- Joins a gear motor to a rotary valve head. The same housing also carries a mixer's drive: 2,400 a year.
- Datum: the face that the stator sits on; depths are measured behind it.
- Inside, in order: rotor 23.1 × 14, with an O-ring at 7 to 9 that seals in a 23.2 bore and a drip groove at 2.5 to 5; disc springs 4.8 long; thrust bearing 23 × 7.5.
- A 9 mm driver runs on to the gearbox, whose face is at 42, with M3 threads 17 apart and a 7 mm boss. Its set screw is at 35.5 (reach it from above), its index notch at 30.5 (M5 sensor).
- Faceplate front at 16: hole 34.5, M3 fixings 43 apart.
- Stator: four M3 screws on a 20.5 square; two 3 mm dowels at x -8, y ±19.
- Axial load 400 N. Any leak, perhaps 1 M hydroxide, must show in front and stay off the motor.

Nearly everything is round and on one axis, so I turn the housing from 6061 bar and then drill the cross holes in a jig.

The nose is 50 mm across, which takes the stator's dowels and the faceplate's fixings. The tail is 34 and passes the 34.5 hole. The main bore is 26.3 deep, exactly the rotor, springs and bearing together, so the stack sets the spring force without adjustment. Behind it, 15.7 mm of metal backs the 400 N.

Hydroxide eats aluminium. Over the first 5.5 mm the bore opens to 24.2 and is powder coated. A leak from the drip groove collects there and leaves by a 3 mm hole at the bottom. The O-ring seals in the narrower bore behind.

The gearbox screws sit in 6 mm counterbores under the bearing. At 6.2 the cutter would touch the 23.2 bore on its way in. A hole on top lets a key reach the driver's set screw, so the motor can be changed.

The model, in FreeCAD:

```python
"""Valve housing. z = 0 is the faceplate's front and y points up; the stator sits on z = 16, so a depth in the brief is 16 - z."""

import FreeCAD as App
import Part
from FreeCAD import Vector

MOUNT = 21.5
DOWEL = (3, 10)
DOWEL_IN = 6.5
INDEX = (5, 0.5, 25)
NOSE, TAIL, VALVE_BORE, VALVE_FLOOR = (50, 16), (34, 26), 23.2, -10.3
STATOR_SCREWS = [(x, y) for x in (-10.25, 10.25) for y in (-10.25, 10.25)]
STATOR_DOWELS = [(-8, 19), (-8, -19)]  # they fit one way only
RELIEF = (24.2, 5.5)
DRIVER_SCREW_Z = -19.5
VALVE_INDEX = (60, -14.5)
WEEP = (3, 12.2)
GEARBOX_SCREWS = [(-8.5, 0), (8.5, 0)]
GEARBOX_SEAT = (6, -23)
POINT = 0.3  # a drill's point is 0.3 of its diameter long


def drilled(d, depth, top=0):
    """A blind hole down from top, as (diameter, z) steps."""
    return [(d, top), (d, -depth), (0, -depth - POINT * d)]


def tapped(d, pitch, thread, depth, top=0):
    return [(d, top), (d, -thread), *drilled(d - pitch, depth, -thread)]


def dowel_hole(d, depth):
    """Reamed to depth, in a drilled hole that is 1 deeper."""
    return [(d, 0), (d, -depth), *drilled(DOWEL[0] - 0.1, depth + 1, -depth)]


DOWEL_PRESS = dowel_hole(DOWEL[0], DOWEL_IN)
HOUSING = [(TAIL[0], -TAIL[1]), (TAIL[0], 0), (NOSE[0], 0), NOSE]
HOUSING_BORE = [(9.5, -TAIL[1]), (9.5, VALVE_FLOOR), (VALVE_BORE, VALVE_FLOOR), (VALVE_BORE, NOSE[1] - RELIEF[1] - 1), (RELIEF[0], NOSE[1] - RELIEF[1]), (RELIEF[0], NOSE[1])]


def turned(steps):
    """Revolves (diameter, z) steps about z."""
    points = [Vector(0, 0, steps[0][1]), *[Vector(d / 2, 0, z) for d, z in steps if d], Vector(0, 0, steps[-1][1])]
    profile = Part.Face(Part.makePolygon(points + points[:1]))
    return profile.revolve(Vector(0, 0, 0), Vector(0, 0, 1), 360)


def radial(d, angle, r, z):
    """A hole from radius r in towards the z axis."""
    hole = Part.makeCylinder(d / 2, TAIL[0] / 2, Vector(r, 0, z), Vector(-1, 0, 0))
    return hole.rotated(Vector(0, 0, 0), Vector(0, 0, 1), angle)


MOUNTS = [(-MOUNT, 0), (MOUNT, 0)]
M3_THREAD = tapped(3, 0.5, 8.5, 10)
INDEX_AT, WEEP_AT = (VALVE_INDEX[0], TAIL[0] / 2, VALVE_INDEX[1]), (270, NOSE[0] / 2, WEEP[1])
KEY_AT, KEY_HOLE = (90, TAIL[0] / 2, DRIVER_SCREW_Z), 3.4  # reaches the driver's set screw


def mounting_threads():
    thread = turned(M3_THREAD).rotated(Vector(0, 0, 0), Vector(1, 0, 0), 180)
    return [thread.translated(Vector(x, y, 0)) for x, y in MOUNTS]


housing = turned(HOUSING).cut(turned(HOUSING_BORE))

holes = [turned(M3_THREAD).translated(Vector(x, y, NOSE[1])) for x, y in STATOR_SCREWS]
holes += [turned(DOWEL_PRESS).translated(Vector(x, y, NOSE[1])) for x, y in STATOR_DOWELS]
gearbox_hole = turned([(3.4, -TAIL[1]), (3.4, GEARBOX_SEAT[1]), GEARBOX_SEAT, (GEARBOX_SEAT[0], VALVE_FLOOR)])
holes += [gearbox_hole.translated(Vector(x, y, 0)) for x, y in GEARBOX_SCREWS]
for place, d in ((INDEX_AT, INDEX[0]), (WEEP_AT, WEEP[0]), (KEY_AT, KEY_HOLE)):
    holes.append(radial(d, *place))
holes += mounting_threads()

result = housing.cut(holes).removeSplitter()
Part.show(result)
```
